The electrical box of a machine that works in grain dust needs a cover that an electrician can take off and put back.

Heights are measured down from the tops of four standoffs, on which the cover is screwed; x and y run from the box's middle, y to the rear.

- Box: 225 x 100 mm outside. Its flat rim lies 2.5 mm down. On it bears a foam gasket, 4 mm thick when free, which is glued inside the cover.
- Standoffs: M4 threads on 204 x 80 mm.
- Rear wall: a cable gland stands out, and the top of its flange is 21 mm down. The push button in the front wall begins 31 mm down.
- The cover needs its own earth connection, an M5 stud on the inside at (35, 30).
- Dripping condensation and settling dust must not reach the gasket directly.
- 200 a year.

To keep drips and dust off the gasket, the cover has to reach down over the box's walls. I make it a shallow tray, laser cut and folded from 1.5 mm aluminium 5052 and powder coated.

Outside it is 230 x 105 mm, which leaves 1 mm a side round the box. Its sides are 22 mm high overall. They end 20.5 mm below the standoffs' tops, just above the gland's flange, so this is as deep as one straight edge can go.

The long sides run on past the ends and cover the corners, with a gap of 0.2 mm, but only from 4.5 mm below the cover's top. There that closes them well enough for a drip edge, without welding. Above it the folds alone would leave a hole of 3 x 3 mm at each corner, level with the gasket, and let drips and dust reach it. These four holes are welded shut over their full 4.5 mm and dressed flush before coating. Inside, the welds keep to the sheet's thickness, so that the 1 mm round the box remains.

The flat top bears on the four standoffs, which fixes the gasket's squeeze from 4 to 2.5 mm however hard the screws are turned. The screw holes are 5 mm for M4, which takes up the scatter of standoffs in a welded box. Another 5 mm hole holds the pressed earth stud.

The model, in CadQuery:

```python
"""Box lid. A folded tray, built open side up. Its long sides run on past its ends.

z = 0 is the outside of its top, 1.5 above the standoffs' tops when fitted, and y runs to the front.
"""

import cadquery as cq

LID_L = 230
LID_W = 105
LID_H = 22
BOX_T = 1.5
BOX_BEND = 1.5
BOX_R = BOX_BEND + BOX_T
LID_GAP = 0.2  # at the folded corners
LID_SCREWS = (204, 80)
LID_HOLE = 5
LID_STUD = (35, 30)
LOW = (True, True, False)

ear = BOX_R + BOX_T

inside = (
    cq.Workplane("XY", origin=(0, 0, BOX_T))
    .box(LID_L - 2 * BOX_T, LID_W - 2 * BOX_T, LID_H, centered=LOW)
    .faces("<Z")
    .edges()
    .fillet(BOX_BEND)
)

# the gaps between the ends and the long sides, above the welded corners
gaps = (
    cq.Workplane("XY", origin=(0, 0, ear))
    .rarray(LID_L - BOX_T, LID_W - 2 * BOX_T - LID_GAP, 2, 2)
    .rect(BOX_T, LID_GAP)
    .extrude(LID_H - ear)
)

lid = (
    cq.Workplane("XY")
    .box(LID_L, LID_W, LID_H, centered=LOW)
    .faces("<Z")
    .edges()
    .fillet(BOX_R)
    .cut(inside)
    .cut(gaps)
)

holes = (
    cq.Workplane("XY")
    .rarray(*LID_SCREWS, 2, 2)
    .circle(LID_HOLE / 2)
    .extrude(2 * BOX_T)
    .pushPoints([(LID_STUD[0], -LID_STUD[1])])
    .circle(5 / 2)
    .extrude(2 * BOX_T)
)

result = lid.cut(holes)
```
